On top of a furnace's crucible shaft sits a carrier that turns at up to 15 rpm and holds a cup in three loose segments with its quartz crucible and melt, 390 kg in all. Taking the wide end of the shaft's taper as datum (130 mm, 30 degrees included, 70 mm long), the cup's foot rests 110 mm up; it is 700 mm across, flares outward at 30 degrees from upright, and each segment pushes outward with about 0.6 kN. The carrier passes live heater legs of 820 mm bore, and at its lowest meets fixed pieces reaching 25 mm above datum beyond 265 mm radius and 60 mm beyond 370 mm; leaking silicon must drop outside 370 mm radius, and the piece must be hoisted out from above.

Weight does all the holding here. A 30 degree socket drops over the shaft's taper, centres the dish and passes the torque by friction. It is 73 mm deep, so the shaft's tip stays 3 mm short and the load sits on the taper. Above it 37 mm of solid graphite remain.

The cup stands in a recess 45 mm deep, 701 mm across at its floor, with the side leaning out at 30 degrees to match the foot. The segments can move only 0.5 mm before this flank stops them, and they can still ride up it when the graphite shrinks.

At 790 mm the rim clears the heater legs by 15 mm. The underside slopes up from a 220 mm hub, which keeps it above the fixed pieces. A lip 15 mm wide hangs 10 mm below the rim, so a leak drops at 380 to 395 mm radius and does not run in to the shaft.

The dish is turned from a graphite billet. Three M12 threads in the recess floor take eye bolts.

The model, in OpenSCAD:

```openscad
// Dish.

$fn = 360;

SHAFT_D = 130;
TAPER_ANGLE = 30;
PLAY = 1;  // on the diameter, between stacked graphite pieces

// threads for eye bolts
EYES = 3;
EYE_D = 12;
EYE_P = 1.75;
EYE_L = 24;
DISH_EYE_R = 200;
RUN_OUT = 3;  // pitches of core hole under a blind thread

// the flank holds the segments shut against the melt; cooling on the quartz, they ride up it
CUP_FOOT_D = 700;
FLANK_ANGLE = 30;

DISH_D = 790;
DISH_H = 155;
DISH_RIM = 75;
DISH_RECESS = 45;
HUB_D = 220;

// lip under the rim, from which a leak drops clear and does not run in to the shaft
DRIP_W = 15;
DRIP_H = 10;

SPIGOT_L = 70;
SPIGOT_GAP = 3;

eps = 0.01;  // overlap of cutters

// Radius at the small end of a taper.
function tapered(diameter, length) = diameter / 2 - length * tan(TAPER_ANGLE / 2);

FLANK = tan(FLANK_ANGLE);
DRIP_R = DISH_D / 2 - DRIP_W;
DRIP_Z = DISH_H - DISH_RIM;
DISH_OUTSIDE = [
    [HUB_D / 2, 0],
    [DRIP_R, DRIP_Z + DRIP_H],
    [DRIP_R, DRIP_Z],
    [DISH_D / 2, DRIP_Z],
    [DISH_D / 2, DISH_H]
];
DISH_SEAT = [
    for (z = [0, DISH_RECESS + eps])
        [(CUP_FOOT_D + PLAY) / 2 + FLANK * z, DISH_H - DISH_RECESS + z]
];
DISH_SOCKET = [for (z = [-eps, SPIGOT_L + SPIGOT_GAP]) [tapered(SHAFT_D, z), z]];

// Solid of revolution between the axis and a line of [r, z] points.
module revolved(points) {
    rotate_extrude()
        polygon(concat([[0, points[0][1]]], points, [[0, points[len(points) - 1][1]]]));
}

// Blind hole, down from the origin.
module hole(diameter, depth) {
    translate([0, 0, -depth])
        cylinder(d = diameter, h = depth + eps);
}

// Blind threads for eye bolts.
module eye_holes(radius, height) {
    for (i = [0 : EYES - 1])
        rotate([0, 0, i * 360 / EYES])
            translate([radius, 0, height]) {
                hole(EYE_D, EYE_L);
                hole(EYE_D - EYE_P, EYE_L + RUN_OUT * EYE_P);
            }
}

module dish() {
    difference() {
        revolved(DISH_OUTSIDE);
        revolved(DISH_SEAT);
        revolved(DISH_SOCKET);
        eye_holes(DISH_EYE_R, DISH_H - DISH_RECESS);
    }
}

dish();
```
